- Beam of a linear axis: carries a rail on top and encloses a screw. 1,000 a year, dusty hall.
- Datum: middle of its 45 × 45 mm section; x along, y to the thrust side, z up.
- End blocks, 534 mm apart: spigots 28.7 × 26.7 mm, corner radius 3.6 mm, centred on y 4; M4 screws at y ±17.5, z ±17, 9 mm deep; 4 mm dowels at y −15.5, z ±9, 8 mm deep.
- Rail 24 × 525 mm on z 21.5, middle at x −2. Its 13 M4 screws, 40 mm apart from x −239.5 on, reach 5 mm below the seat, into a steel T-strip (head 8 × 2.3, neck 4.6 × 1.5 mm).
- A 26 mm square nut housing, corner radius 3 mm, runs inside at y 3; its 5 mm tongue leaves at z 0.
- A band 10 × 0.15 mm covers the tongue's path, flush, on two magnet strips 2 × 1.5 mm.
- The host grips with M4 square nuts, 7 × 2.2 mm, at −y and below.
- Load: 794 N on one guide block.

One constant section with many grooves calls for extrusion, and 1,000 lengths a year pay for a die. It is pressed as a closed hollow, which keeps it true; the 6 mm slot is milled open afterwards and leaves the tongue 0.5 mm each side.

The passage, 29.5 × 27.5 mm, clears the spigots by 0.4 mm and the nut housing by at least 0.65 mm, the least being at its corners. The strip's slot is 4.5 mm deep and leaves a 3.25 mm roof. Pockets 5.5 mm below the rail seat keep the screw tips 0.5 mm off the metal and thin the roof to 2.25 mm there.

A milled edge, 1 mm high at y −12, aligns the rail. The band's rebate is 1.65 mm deep: magnet plus band. The end screws' core holes come from the die and are tapped 12 mm deep.

The end blocks close the T-slots, so the host's two get a 10 mm wide entry at one end, where the square nuts drop in. The slot under the rail has the same entry.

The model, in build123d:

```python
"""Body."""

import math
from build123d import *

TAP_DRILL = {2.5: 2.05, 3: 2.5, 4: 3.3, 6: 5}
DRILL_POINT = 140
LEAD_IN = 0.5
PIN_TIGHT = 0.02
BODY_L, BODY_W = 534, 45
END, HALF = BODY_L / 2, BODY_W / 2
TOP_R, FOOT_R = 3.5, 2
SEAT_W, SEAT_Z = 33, 21.5
RAIL_EDGE_H = 1  # milled reference edge for the rail
FLUTE_W, FLUTE_Z, FLUTE_LEAN = 2.5, 20.8, 0.5
PASSAGE_Y, PASSAGE_W, PASSAGE_H, PASSAGE_R = 4, 29.5, 27.5, 4
SLOT_W = 6
TEE = dict(mouth=5, lip=2, room=7.4, depth=4.5)  # for DIN 562 M4 square nuts
RAIL_TEE = dict(TEE, lip=1.8, room=8.4)  # for the nut strip; the roof under it carries the roll moment
TIP_D, TIP_DEPTH = 4.8, 5.5  # pockets in that slot's floor for the tips of the rail screws
ENTRY_L, ENTRY_W = 22, 10
DIE_R = 0.4
PORTS = [(y, z) for y in (-17.5, 17.5) for z in (-17, 17)]
PORT_THREAD = 12
BLOCK_PINS = [(-15.5, z) for z in (-9, 9)]  # reamed from the rail's seat and reference edge
BLOCK_PIN_D = 4
BLOCK_PIN_DEPTH = 8
RAIL_L = 525
RAIL_W = 24
RAIL_X = -2
RAIL_PITCH, RAIL_SCREWS, RAIL_FIRST = 40, 13, 25
RAIL_HOLES = [RAIL_FIRST - RAIL_L / 2 + k * RAIL_PITCH for k in range(RAIL_SCREWS)]
BAND_T = 0.15
BAND_Y = HALF - BAND_T
BAND_WAY = 10.5
MAGNET_T = 1.5
REAM_STOCK = 0.2
DOWN = (Align.CENTER, Align.CENTER, Align.MAX)


def tee(mouth, lip, room, depth):
    """Corners of a T-slot as (across, into the face, radius)."""
    side = [(mouth / 2, 0), (mouth / 2, lip), (room / 2, lip), (room / 2, depth)]
    return [(-a, d, DIE_R) for a, d in side] + [(a, d, DIE_R) for a, d in side[::-1]]


def oblong(u, v, w, h, r):
    return [(u + a * w / 2, v + b * h / 2, r) for a, b in ((-1, -1), (1, -1), (1, 1), (-1, 1))]


def body_section(stock=0):
    """A square with the band's rebate at +Y and a T-slot in the other three sides. stock lies on the rail's seat and reference edge."""
    edge, datum = SEAT_W / 2, stock - RAIL_W / 2
    rebate = [(BAND_Y - MAGNET_T, BAND_WAY / 2, 0), (HALF, BAND_WAY / 2, DIE_R)]
    shoulder = [(HALF, HALF, TOP_R - 0.1), (edge + FLUTE_W, HALF, 0), (edge + FLUTE_W - FLUTE_LEAN, FLUTE_Z, DIE_R),
                (edge, FLUTE_Z, DIE_R)]
    seat = [(edge, SEAT_Z + stock, 0), *[(-a, SEAT_Z - d, r) if d else (-a, SEAT_Z + stock, 0) for a, d, r in tee(**RAIL_TEE)],
            (datum, SEAT_Z + stock, 0), (datum, SEAT_Z + RAIL_EDGE_H, 0), (-edge, SEAT_Z + RAIL_EDGE_H, DIE_R)]
    return [*rebate, *shoulder, *seat, *[(-y, z, r) for y, z, r in shoulder[::-1]],
            *[(d - HALF, -a, r) for a, d, r in tee(**TEE)], (-HALF, -HALF, FOOT_R),
            *[(a, d - HALF, r) for a, d, r in tee(**TEE)], (HALF, -HALF, FOOT_R),
            *[(y, -z, r) for y, z, r in rebate[::-1]]]


PASSAGE_SECTION = oblong(PASSAGE_Y, 0, PASSAGE_W, PASSAGE_H, PASSAGE_R)


def outline(corners):
    with BuildSketch() as shape:
        Polygon(*[c[:2] for c in corners], align=None)
        for radius in sorted({r for _, _, r in corners if r}):
            spots = [Vector(u, v) for u, v, r in corners if r == radius]
            fillet([p for p in shape.vertices() if any((Vector(p) - s).length < 1e-6 for s in spots)], radius)
    return shape.sketch


def facing(at, out):
    """A place on a face, with its z pointing out of the material."""
    return Plane(origin=at, z_dir=out).location


def point_length(d):
    return d / 2 / math.tan(math.radians(DRILL_POINT / 2))


def drilling(d, depth, wide=0, wide_depth=0):
    """A blind hole down from z = 0 with its drill point; its upper part may be tapped or reamed wider."""
    with BuildPart() as hole:
        with BuildSketch(Plane.XZ):
            Polygon((0, 0), (0, -depth - point_length(d)), (d / 2, -depth), (d / 2, 0), align=None)
        revolve(axis=Axis.Z)
        if wide:
            Cylinder(wide / 2, wide_depth, align=DOWN)
    return hole.part


def mouth(d, size=LEAD_IN):
    """The lead-in chamfer of a hole."""
    with BuildPart() as cone:
        Cone(d / 2, d / 2 + size, size, align=DOWN)
    return cone.part


with BuildPart() as body:
    with BuildSketch(Plane.YZ):
        add(outline(body_section()))
        add(outline(PASSAGE_SECTION), mode=Mode.SUBTRACT)
        with Locations(*PORTS):
            Circle(TAP_DRILL[4] / 2, mode=Mode.SUBTRACT)
    extrude(amount=END, both=True)
    # Slot for the nut holder's tongue
    with Locations((0, HALF, 0)):
        Box(BODY_L, HALF, SLOT_W, mode=Mode.SUBTRACT)
    # Nut entries of the three T-slots
    for out, level, slot in (((0, 0, 1), SEAT_Z, RAIL_TEE), ((0, -1, 0), HALF, TEE), ((0, 0, -1), HALF, TEE)):
        with BuildSketch(Plane((-END, 0, 0), (1, 0, 0), out).offset(level)):
            SlotOverall(2 * ENTRY_L, ENTRY_W)
        extrude(amount=-slot["depth"], mode=Mode.SUBTRACT)
    # Pockets for the tips of the rail screws
    with Locations(*[(RAIL_X + x, 0, SEAT_Z) for x in RAIL_HOLES]):
        Cylinder(TIP_D / 2, TIP_DEPTH, align=DOWN, mode=Mode.SUBTRACT)
    with Locations(*[facing((way * END, y, z), (way, 0, 0)) for way in (-1, 1) for y, z in PORTS]):
        Cylinder(4 / 2, PORT_THREAD, align=DOWN, mode=Mode.SUBTRACT)
    with Locations(*[facing((way * END, y, z), (way, 0, 0)) for way in (-1, 1) for y, z in BLOCK_PINS]):
        add(drilling(BLOCK_PIN_D - REAM_STOCK, BLOCK_PIN_DEPTH, BLOCK_PIN_D - PIN_TIGHT, BLOCK_PIN_DEPTH), mode=Mode.SUBTRACT)
        add(mouth(BLOCK_PIN_D - PIN_TIGHT), mode=Mode.SUBTRACT)

result = body.part
```
